- Carries a pneumatic wheel on the end of a driven steel axle; outdoor robot, wet and gritty ground.
- Axle: 12.66 diameter, stepped down to an 11 mm spigot. The shoulder faces the wheel, and the joint is permanent.
- Wheel: pressed steel rim held by four M8 bolts on a 72 circle, their 13 mm hexagon heads on this part's side.
- The rim's seat is flat out to a radius of 46.8 from the axle's axis, where its bend begins.
- Drive torque 5.7 N m at peak. Hard turns also bend the joint with about 6.2 N m.
- Needed: 600 a year, four on each robot.

The axle is steel and the joint permanent, so this is a steel plate welded on: 4 mm S235, laser-cut, with no second forming step. An 11.2 mm hole slips over the spigot, and the axle's shoulder sets the plate square before welding. It is plated together with the axle, since plating first would spoil the weld.

The bolts need metal only at four places, so the outline is a 50 mm disc with four lobes of 9.5 mm radius, blended with 14 mm fillets. The lobes end at 45.5 mm, inside the rim's flat seat of 46.8. A larger plate would soon ride on the bend and sit crooked.

In the worst position one bolt takes 6.2 N m / 72 mm = 86 N, 11 mm out from the disc. On a lobe 19 wide and 4 thick that is about 19 MPa. The bolt holes are 8.5 mm.

The model, in build123d:

```python
"""Axle flange."""

import math
from build123d import *

CLEAR = {2: 2.3, 3: 3.4, 4: 4.5, 5: 5.5, 6: 6.6, 8: 8.5}  # clearance holes by screw size
WHEEL_PCD = 72
FLANGE_T, FLANGE_LOBE_R, FLANGE_WAIST_R, FLANGE_HOLE = 4, 9.5, 25, 11.2


def polar(radius, angle, centre=(0, 0)):
    return centre[0] + radius * math.cos(math.radians(angle)), centre[1] + radius * math.sin(math.radians(angle))


def circle_of(diameter, start=45):
    """Four holes on a circle."""
    return [polar(diameter / 2, start + 90 * k) for k in range(4)]


with BuildPart() as flange:
    with BuildSketch() as outline:
        Circle(FLANGE_WAIST_R)
        for angle in (45, 135):
            SlotCenterToCenter(WHEEL_PCD, 2 * FLANGE_LOBE_R, rotation=angle)
        fillet(outline.vertices().filter_by(lambda v: abs(math.hypot(v.X, v.Y) - FLANGE_WAIST_R) < 0.01 and abs(v.Y) > 1), 14)
        Circle(FLANGE_HOLE / 2, mode=Mode.SUBTRACT)
        with Locations(*circle_of(WHEEL_PCD)):
            Circle(CLEAR[8] / 2, mode=Mode.SUBTRACT)
    extrude(amount=FLANGE_T)

result = flange.part
```
